- Turns a servo's rotation into the push and pull of a control rod in a helicopter's rotor control.
- Servo shaft: 5.98 mm square, standing 8.7 mm out of the servo's face, with an M4 thread in its end. Its first 1 mm is a round shoulder, 9.9 mm across.
- Rod end: a ball 10 mm wide with a 4 mm bore, its centre 20 mm from the shaft's axis. Its near face lies 9 mm from the servo's face, and an M4 screw 16 mm long comes in through it.
- Swing 45 degrees each way, reversing at every turn of the rotor.
- Rod force 300 N in flight. The servo can reach 10 N·m.
- Any play here becomes play in blade pitch.
- 180 a year.

At 10 N·m the rod pulls 10 / 0.020 = 500 N when the arm stands square to it, and 500 / cos 45° = 707 N at the end of the swing. I size for both. The arm is milled from 6061 and anodised, with its square hole broached. A square leaves no splines to wear, and the M4 screw in the shaft's end holds the arm down.

Fitted dry, the arm would have play: in the 6 mm hole the 5.98 mm shaft would let it turn 0.19 degrees each way, or 0.13 mm in all at the rod. The screw's clamp holds only about 2 N·m by friction, while flight brings 300 N × 20 mm = 6 N·m, so the arm would knock at every reversal and wear its hole. So I bond it on with a high-strength anaerobic retaining compound, which fills the 0.01 mm at each flat and leaves no play. The compound cures poorly on anodised aluminium, so the hole gets an activator first. It is kept out of the servo's bearing and cured before the servo moves. If the film carried flight's 6 N·m in shear alone, it would bear 6000 N·mm / (4 × 6 mm × 7.7 mm × 3 mm) = 11 MPa, where such a compound is rated at about 25 MPa on steel; the flats also press through it and take much of the load. The arm then stays on its servo for good.

It is 8 mm thick. Standing 1 mm off the servo, it puts its outer face at the 9 mm where the ball begins, and just beyond the shaft's end, so the screw clamps the arm.

Around the square the arm has a 7 mm radius, which leaves 4 mm beside the flats. Through that section the bending is about 41 MPa at peak torque. The rod also pulls 9 mm to one side of the arm's middle plane. At the end of the swing 500 N of its pull runs along the arm, which adds 500 N × 9 mm / 85 mm³ = 53 MPa of sideways bending and 8 MPa of tension. That makes about 102 MPa, well under the alloy's yield of about 275 MPa. The 300 N of flight give 43 MPa at most, low enough for a load that reverses all the time. Toward the rod it tapers to a 4.5 mm radius around an M4 thread. The thread goes right through, and the rod end's screw engages 6 mm of it.

The part in build123d (millimetres):

```python
"""Servo arm. z is the servo's axis, and the rod end sits at x = ARM_L. z = 0 is the arm's inner face, 1 mm off the servo's face."""

import math
from build123d import *

ARM_L = 20
ARM_T = 8
SERVO_SQUARE = 6  # the shaft is 5.98, and retaining compound fills the gap
Z = Vector(0, 0, 1)
BASE, TOP = (Align.CENTER, Align.CENTER, Align.MIN), (Align.CENTER, Align.CENTER, Align.MAX)


def polar(r, degrees):
    return r * math.cos(math.radians(degrees)), r * math.sin(math.radians(degrees))


def drill(spots, axis, d, depth, lead=0.0):
    """Holes that go in against axis from those spots."""
    with Locations(*[Plane(Vector(p), z_dir=axis) for p in spots]):
        Cylinder(d / 2, depth, align=TOP, mode=Mode.SUBTRACT)
        if lead:
            Cone(d / 2, d / 2 + lead, lead, align=TOP, mode=Mode.SUBTRACT)


with BuildPart() as arm:
    with BuildSketch():
        with BuildLine():
            lean = math.degrees(math.asin(2.5 / ARM_L))
            a, b = polar(7, 90 - lean), polar(4.5, 90 - lean)
            ThreePointArc(a, (-7, 0), (a[0], -a[1]))
            Line((a[0], -a[1]), (ARM_L + b[0], -b[1]))
            ThreePointArc((ARM_L + b[0], -b[1]), (ARM_L + 4.5, 0), (ARM_L + b[0], b[1]))
            Line((ARM_L + b[0], b[1]), a)
        make_face()
    extrude(amount=ARM_T, dir=Z)
    Box(SERVO_SQUARE, SERVO_SQUARE, ARM_T, align=BASE, mode=Mode.SUBTRACT)
    drill([(ARM_L, 0, ARM_T)], Z, 4, ARM_T)

result = arm.part
```
